Rain must not get past the battery hatch on our display drone. Please design the seal between hatch and deck; two a year.

Take the centre of the deck opening, on the deck's top face, as datum. A raised octagonal lip, 113.2 mm across flats with 6 mm corner radii, stands 3.2 mm above the deck round the opening. The hatch is a hollow octagon of 140 mm across flats; its underside is a flat rim round a recess of 113.8 mm across flats, which takes the top of the lip. Four hard stops, 5.6 mm in diameter, stand under it at 65 mm from the centre, on the middle of the front, rear and side flats. They hold the underside 1.4 mm above the deck, and an M3 thumb screw runs through each.

The hatch is opened for every battery change, and only finger force is available to close it.

Finger-tight screws call for a soft seal, so I take closed-cell foam, which also soaks up no water. At 2 mm thick it is squeezed to 1.4 mm, or 30%, and the stops keep that the same at every closing.

It is one flat ring, cut by laser, which needs no tool. The inside is 113.8 mm across flats, 0.3 mm clear of the lip all round, so the lip centres it. The outside is 139 mm, just inside the hatch's edge. That leaves a band 12.6 mm wide.

Four 6 mm holes clear the stops. Inboard of each, 5.1 mm of foam remains, so water that runs down a screw still meets a seal before the opening.

CAD program (build123d, mm):

```python
"""Hatch gasket."""

from build123d import *

HATCH_AF = 140
OPENING_AF = 113.8
OPENING_R = 6
THUMB_R = 65
THUMB_SCREWS = [(THUMB_R, 0), (0, THUMB_R), (-THUMB_R, 0), (0, -THUMB_R)]
GASKET_T = 2
COLLAR_D = 5.6


def octagon(across_flats):
    return RegularPolygon(across_flats / 2, 8, major_radius=False, rotation=22.5)


with BuildPart() as gasket:
    with BuildSketch():
        fillet(octagon(HATCH_AF - 1).vertices(), 4)
    extrude(amount=GASKET_T)
    with BuildSketch():
        fillet(octagon(OPENING_AF).vertices(), OPENING_R)
        with Locations(*THUMB_SCREWS):
            Circle(COLLAR_D / 2 + 0.2)
    extrude(amount=GASKET_T, mode=Mode.SUBTRACT)

result = gasket.part
```
